The lift rails of a palletizing arm run behind a front cover. On one side the space between rail seat and cover is open, and card dust and fingers must be kept out while the carriage's saddle passes. 200 of these closures are needed a year.

Measure depth forward from the rail seat's face, and width from the column's middle.

- The seat is a bar 6 mm thick and 2,400 mm long on the column's flat front, and begins 265 mm above the lower end piece. It has a rib up to 124 mm from the middle. Outside it are eighteen M6 threads, 132 mm from the middle and 125.66 mm apart, the lowest 397 mm above the lower end piece.
- The saddle's rear face runs 45 mm in front of the seat. The saddle is 16 mm thick, and the cover's edge stands 63 mm in front of the seat.
- Screw heads on the saddle, 13 mm across, pass 163 mm from the middle.
- The rail blocks reach 118 mm from the middle.
- Upper and lower end pieces stand 2,761 mm apart, on a weldment that may be 3 mm long or short.

The closure is long, thin and straight, so it is a folded channel of 2 mm S235, powder coated.

Its foot is 28.5 mm wide and lies on the seat just outside the rib, with 0.5 mm to spare. Six of the seat's M6 threads hold it, 377 or 503 mm apart. The web stands 153 mm from the middle, so the saddle's screw heads, which reach in to 156.5 mm, pass with 3.5 mm of air.

No rigid strip can close the saddle's own way. Even a web 43 mm deep, which ends 2 mm behind the saddle, leaves a 20 mm slot to the cover's edge above and below it. Dust gets in, and so does a finger, which the moving saddle can crush. So a strip brush bridges the slot against dust, and the web is only 33 mm deep, to make room for it. A bare 2 mm edge could flutter between the screws, so it is turned in by a 15 mm lip. The lip ends 138 mm from the middle, 20 mm clear of the rail blocks.

The brush is glued along the front of the lip, which is flat for 9 mm. Its steel channel is 5 mm wide and 5 mm high. That leaves 7 mm behind the saddle, where the thinly set nylon bristles lie down as it passes. They are 37 mm long, and so reach past the cover's edge to its inside, 73.5 mm in front of the seat, with 1.5 mm to spare.

Bristles do not stop a finger, and the slot that they bridge is now 30 mm wide. So the arm may run only behind a fence whose gate stops it when opened. This is asked of the cell's designer: 2 m high, and outside all that the arm and its load can reach.

The strip is 2,753 mm long. That leaves 4 mm at each end, more than the weldment's 3 mm error. It outruns the seat by 261 mm below and 92 mm above, where the foot stands 6 mm off the column and dust could pass. There soft foam tape, 10 mm wide and 8 mm thick, is stuck along the foot's inner edge, and is squeezed to 6 mm against the column. Brush and tape are bought, and go on after the powder coating; the model below is the folded strip alone.

The part in FreeCAD (millimetres):

```python
"""Side strip: x runs down from its upper end, y forward from the rail seat's face, z from the web's outer face toward the column's middle.

TUBE_Z, CAP_Z, RAIL_Z and the levels worked out from them are heights above the floor.
"""

import math
import FreeCAD as App
import Part
from FreeCAD import Vector

TUBE_Z = 366
CAP_Z = 3125
MODULE = 2
CAP_T = 6
RAIL_Z = 1835
RACK_HOLE_TEETH = 20
RACK_HOLE_Y = 132
RACK_PITCH = math.pi * MODULE
RACK_HOLE_Z = [RAIL_Z + (k - 8.5) * RACK_HOLE_TEETH * RACK_PITCH for k in range(18)]
COVER_W = 306
END_BRIM = 4
END_GAP = 4
COVER_Z, BRIM_Z = TUBE_Z + END_BRIM + END_GAP, CAP_Z + CAP_T
STRIP_L = BRIM_Z - END_GAP - COVER_Z
STRIP_DEPTH, STRIP_FOOT, STRIP_LIP, STRIP_T, STRIP_BEND = 33, 28.5, 15, 2, 4  # the saddle runs 12 in front of the lip: 5 for the brush's channel, 7 for its bent bristles
NEAR = Vector(0, -1, 0)
CLEAR = {3: 3.4, 4: 4.5, 5: 5.5, 6: 6.6, 8: 9, 10: 11, 12: 13.5, 16: 17.5}


def line(a, b):
    """A straight edge of the section, between two (y, z) points."""
    return Part.LineSegment(Vector(0, *a), Vector(0, *b)).toShape()


def bend(y, z, radius, start):
    """A quarter turn of the section about (y, z), counterclockwise from the start angle."""
    a, b, c = [
        Vector(0, y + radius * math.cos(math.radians(t)), z + radius * math.sin(math.radians(t)))
        for t in (start, start + 45, start + 90)
    ]
    return Part.Arc(a, b, c).toShape()


STRIP_HOLE_Z = [RACK_HOLE_Z[k] for k in (0, 3, 7, 10, 14, 17)]
STRIP_HOLES = [Vector(COVER_Z + STRIP_L - z, STRIP_T, COVER_W / 2 - RACK_HOLE_Y) for z in STRIP_HOLE_Z]

outer = STRIP_BEND + STRIP_T
front = STRIP_DEPTH - STRIP_T
section = Part.Wire([
    line((0, STRIP_FOOT), (0, outer)),
    bend(outer, outer, outer, 180),
    line((outer, 0), (STRIP_DEPTH - outer, 0)),
    bend(STRIP_DEPTH - outer, outer, outer, 270),
    line((STRIP_DEPTH, outer), (STRIP_DEPTH, STRIP_LIP)),
    line((STRIP_DEPTH, STRIP_LIP), (front, STRIP_LIP)),
    line((front, STRIP_LIP), (front, outer)),
    bend(STRIP_DEPTH - outer, outer, STRIP_BEND, 270),
    line((STRIP_DEPTH - outer, STRIP_T), (outer, STRIP_T)),
    bend(outer, outer, STRIP_BEND, 180),
    line((STRIP_T, outer), (STRIP_T, STRIP_FOOT)),
    line((STRIP_T, STRIP_FOOT), (0, STRIP_FOOT)),
])

# after coating, the brush is glued to the lip's front, and foam tape to the foot's back beyond the seat's ends
strip = Part.Face(section).extrude(Vector(STRIP_L, 0, 0))
strip = strip.cut([Part.makeCylinder(CLEAR[6] / 2, STRIP_T + 1, spot - NEAR * 0.5, NEAR) for spot in STRIP_HOLES])

result = strip
Part.show(result)
```
